- Job: in a robot's tower, a drag chain brings leads to a moving lift. One run of the chain stands still, and it must be kept upright and anchored. There is one such run on each side of the mast.
- Datum: the lower of two fixing holes in the frame, heights upward. The second hole is at 385 mm. Both are 6 mm, for M4 screws with nuts, in flat upright tabs, 30 mm wide.
- The chain's end link is 20 mm wide, with two M4 threads 16 mm apart, centred at -33 mm. The chain's middle lies 12.5 mm from the face that the link is screwed to.
- The standing run reaches up to 445 mm on one side of the mast and 640 mm on the other, where the chain turns over with 50 mm radius.
- The moving run hangs 100 mm away, and needs the space between free.
- Load: only the chain and its leads, under 10 N.
- 120 a year, dry indoor use.

The chain needs a back to lean on and a wall on each side. A stock aluminium channel is exactly that, so I saw it to length and drill it.

The channel is 30 mm wide and 20 mm deep with 2 mm walls. Inside it is 26 mm wide, which leaves the 20 mm end link 3 mm on each side. The open side faces the moving run.

I make it 680 mm long, from -55 to 625 mm. The top ends 15 mm below the highest point where the longer chain starts to turn, so only those 15 mm stand without a back. As the lift comes down, the bend rolls down along the channel. It leaves by the open side, away from the back, so the top edge does not rub on it. The shorter chain would do with less, but one length serves both sides.

Four 4.5 mm holes lie on the middle line: two for the end link and two for the frame tabs. An M4 nut is 7 mm across flats and finds only 0.5 mm of rim there round the tabs' 6 mm holes, so I put a 9 mm washer under each of these nuts, which bears on 1.5 mm all round. The channel's back and the tab take 4 mm, the washer 0.8 mm and a lock nut 5 mm, 9.8 mm in all, so these two screws are 12 mm long. With under 10 N to carry, the wall is set by the stock and not by strength.

CAD program (FreeCAD, mm):

```python
"""Chain guide. A channel, in which the standing run of a drag chain lies. z = 0 is its lower end, 55 below the lower fixing hole in the frame."""

import FreeCAD as App
import Part
from FreeCAD import Vector

TRAIL = Vector(0, 1, 0)
CLEAR = {3: 3.4, 4: 4.5, 5: 5.5, 6: 6.6, 8: 9}
SHEET = 2
TRAY_Z = (400, 775, 1160)
TRAY_SCREW = 20
CHAIN_ANCHOR = 722
CHAIN_SCREWS = [(8, 0), (-8, 0)]
CHANNEL, CHANNEL_Z = (30, 20, 680), 700


def chain_guide_holes():
    heights = [CHAIN_ANCHOR + x for x, _ in CHAIN_SCREWS] + [z - TRAY_SCREW for z in TRAY_Z[1:]]
    return [Vector(0, 0, z - CHANNEL_Z) for z in heights]


wide, deep, long = CHANNEL
channel = Part.makeBox(wide, deep, long, Vector(-wide / 2, 0, 0))
inside = Part.makeBox(wide - 2 * SHEET, deep - SHEET, long, Vector(SHEET - wide / 2, SHEET, 0))
p = channel.cut(inside)
for place in chain_guide_holes():
    p = p.cut(Part.makeCylinder(CLEAR[4] / 2, SHEET, place, TRAIL))  # on the frame's tabs each M4 nut gets a 9 mm washer

result = p.removeSplitter()
Part.show(result)
```
